Behind each propeller of an underwater drone a fixed guard keeps large debris out and smooths the flow off the hub. The hub is 31 mm across and turns at up to 4,800 rpm; its end face lies 1 mm below the datum, which is the plane of three seats on the surrounding ring. The seats are 28.6 mm from the axis, 120 degrees apart, each with a pilot hole for a 2.2 x 6.5 mm thread-forming screw, and the ring's wall begins about 32 mm from the axis. Count on 100 N pressed on the guard's tip when the vehicle is handled. It stays in salt water and sun, and 1,000 drones a year take six each.

The guard has to block little water yet bear a hard push, so it is a hollow cone on three thin, deep arms, moulded in PA6-GF30.

The cone starts 30 mm across, close to the hub's size, and runs to a point 30.5 mm further on, so the flow closes behind the hub. Its wall is about 1.8 mm at the base, open underneath for the mould's core.

Each arm is 2.1 mm thick across the flow and 5.3 mm deep along it. A third of 100 N on the 13.6 mm from cone to screw gives 450 N mm, about 50 MPa, which this nylon bears even when wet. The arms widen into round feet at the screws. The heads sink into 4.4 mm pockets above a 2 mm floor, which leaves 4.5 mm of screw in the seat.

The open space between the arms suits the thrust but would admit a finger, so the guard doesn't replace locking the motors.

CAD program (CadQuery, mm):

```python
"""Guard. The plane of the three seats, the brief's datum, lies at z = 35.5, and the tip points to +z."""

import cadquery as cq

GUARD_STRUTS = (60, 180, 300)
CONE = [(15, 35.5), (14.4, 41.5), (11.8, 50), (7, 58), (0, 66)]
GUARD_SCREW, GUARD_TOP = 28.6, 40.8


def domed(points):
    """A solid turned about z under a smooth curve that runs from the base to the tip."""
    return (
        cq.Workplane("XZ")
        .moveTo(0, points[0][1])
        .lineTo(*points[0])
        .spline(points[1:], includeCurrent=True)
        .close()
        .revolve(360, (0, 0, 0), (0, 1, 0))
    )


def cone_hollow():
    return domed([(13.2, CONE[0][1]), (12.6, 41.3), (10.1, 49.3), (5.5, 57), (0, 63)])


base, foot = CONE[0][1], 3.25


def arm_section(z, t):
    return (
        cq.Workplane("XY", origin=(0, 0, z))
        .moveTo(13, 1.05 - t)
        .lineTo(22, 1.05 - t)
        .lineTo(GUARD_SCREW - 1.6, 2.83 - t)
        .threePointArc((GUARD_SCREW + foot - t, 0), (GUARD_SCREW - 1.6, t - 2.83))
        .lineTo(22, t - 1.05)
        .lineTo(13, t - 1.05)
        .close()
        .val()
    )


arm = cq.Workplane(obj=cq.Solid.makeLoft([arm_section(base, 0), arm_section(GUARD_TOP, 0.12)], True))
screw = (
    cq.Workplane("XZ")
    .polyline([
        (0, base - 1),
        (1.2, base - 1),
        (1.2, base + 2),
        (2.2, base + 2),
        (2.28, GUARD_TOP + 1),
        (0, GUARD_TOP + 1),
    ])
    .close()
    .revolve(360, (0, 0, 0), (0, 1, 0))
    .translate((GUARD_SCREW, 0, 0))
)

guard = domed(CONE)
for a in GUARD_STRUTS:
    guard = guard.union(arm.rotate((0, 0, 0), (0, 0, 1), a))
guard = guard.cut(cone_hollow())
for a in GUARD_STRUTS:
    guard = guard.cut(screw.rotate((0, 0, 0), (0, 0, 1), a))

result = guard
```
